Design the pinion that drives a servo's output wheel. That wheel has 38 teeth, module 0.4, 20 degrees, profile shift -0.4 and a 3.4 mm face that starts level with the pinion's lower end; the axes are 10.2 mm apart and the pinion passes on 0.57 N m at stall. It turns on a fixed 1.97 mm pin at up to about 350 rpm, in grease, between two thrust washers 5.75 mm apart, with 0.1 mm of end play, and a driven wheel 2 mm thick is fixed round its upper end, clear of the output wheel; 50,000 a year.

The centre distance gives 13 teeth. So few would be undercut, and the shift of +0.4 prevents that and matches the wheel.

The tooth force is 570 / 2.6 = 220 N. Over 3.4 mm of face that makes about 540 MPa at the root, so I use 16MnCr5, turned, reamed and hobbed soft, then case-hardened.

The length is 5.65 mm, which leaves the end play. Over the top 2 mm the teeth are turned down from 6.32 to 5.6 mm. These stubs press into a matching hole in the driven wheel and carry its torque, and the step sets its height, 0.25 mm above the output wheel.

The bore is 2 mm, with 0.03 mm of play on the pin and a lead-in at each end. Between bore and tooth root, 1.26 mm of steel remains.

CAD program (CadQuery, mm):

```python
"""Third pinion, drawn upside down: its upper end, with the stubs, is at z = 0."""

from math import acos, cos, degrees, pi, radians, sin, tan
import cadquery as cq

LEAD_IN = 0.3
MOUTH_ANGLE = 30  # of the lead-ins to machined bores and recesses
THIRD_PINION = (0.4, 13, 0.4)  # module, teeth, shift
PRESSURE_ANGLE, BACKLASH, TOOTH_CHAMFER = 20, 0.015, 0.1  # backlash of each gear
BORE = 2
FIRST_Z = 16.4
FIRST_H = 2.4
THIRD_FACE, GEARS_TOP = 2, 24.65
SHIM_T = 0.15
FLOAT = 0.025
THIRD_Z = FIRST_Z + FIRST_H + SHIM_T + 2 * FLOAT
THIRD = (THIRD_PINION, GEARS_TOP - THIRD_Z, 5.6, THIRD_FACE)  # gear, length, stub_d, stub_length


def slope(angle):
    return tan(radians(angle))


def mouth(d, depth=LEAD_IN):
    """The diameter at which the lead-in to a machined bore begins."""
    return d + 2 * depth * slope(MOUTH_ANGLE)


def polar(r, angle):
    return r * cos(angle), r * sin(angle)


def turned(profile):
    """The solid that an outline of (diameter, z) points sweeps about the z axis."""
    return (
        cq.Workplane("XZ")
        .polyline([(d / 2, z) for d, z in profile])
        .close()
        .revolve(360, (0, 0), (0, 1))
    )


def tip_d(gear):
    module, teeth, shift = gear
    return module * (teeth + 2 + 2 * shift)


def root_d(gear):
    module, teeth, shift = gear
    return module * (teeth - 2.5 + 2 * shift)


def tooth_gaps(gear, z0, z1):
    """The gaps between involute teeth, from z0 to z1; one tooth lies on +x."""
    module, teeth, shift = gear
    angle, pitch = radians(PRESSURE_ANGLE), pi / teeth
    base, root, tip = module * teeth / 2 * cos(angle), root_d(gear) / 2, tip_d(gear) / 2 + 0.01
    involute = lambda a: tan(a) - a
    half_tooth = lambda r: (pi / 2 + 2 * shift * tan(angle) - BACKLASH / module) / teeth + involute(angle) - involute(acos(min(1, base / r)))
    start = max(base, root)
    flank = [polar(r, pitch - half_tooth(r)) for r in (start + (tip - start) * k / 4 for k in range(5))]
    foot = polar(root, pitch - half_tooth(start))
    far_flank = [(x, -y) for x, y in reversed(flank)]

    outline = cq.Workplane("XY", origin=(0, 0, z0)).moveTo(*foot)
    if base > root:
        outline = outline.lineTo(*flank[0])
    outline = (
        outline.spline(flank[1:], includeCurrent=True)
        .lineTo(tip + module, 0)
        .lineTo(*far_flank[0])
        .spline(far_flank[1:], includeCurrent=True)
    )
    if base > root:
        outline = outline.lineTo(foot[0], -foot[1])
    gap = outline.threePointArc((root, 0), foot).close().extrude(z1 - z0).val()

    return (
        cq.Workplane("XY")
        .polarArray(0, degrees(pitch), 360, teeth)
        .eachpoint(lambda loc: gap.moved(loc))
    )


def toothed(profile, gear, z0, z1):
    """A turned blank with teeth cut from z0 to z1."""
    return turned(profile).cut(tooth_gaps(gear, z0, z1))


def pinion_profile(pinion):
    """From the stub end, at z = 0, to the free end."""
    gear, length, stub_d, stub_length = pinion
    tip, c = tip_d(gear), TOOTH_CHAMFER
    return [(mouth(stub_d, -LEAD_IN), 0), (stub_d, LEAD_IN), (stub_d, stub_length), (tip, stub_length), (tip, length - c), (tip - 2 * c, length)]


def bore_profile(d, length, lead=LEAD_IN):
    """A bore with a lead-in at each end, from its top down to z = 0."""
    return [(mouth(d, lead), length), (d, length - lead), (d, lead), (mouth(d, lead), 0)]


pinion = THIRD
gear, length = pinion[:2]

result = toothed([*pinion_profile(pinion), *bore_profile(BORE, length)], gear, 0, length)
```
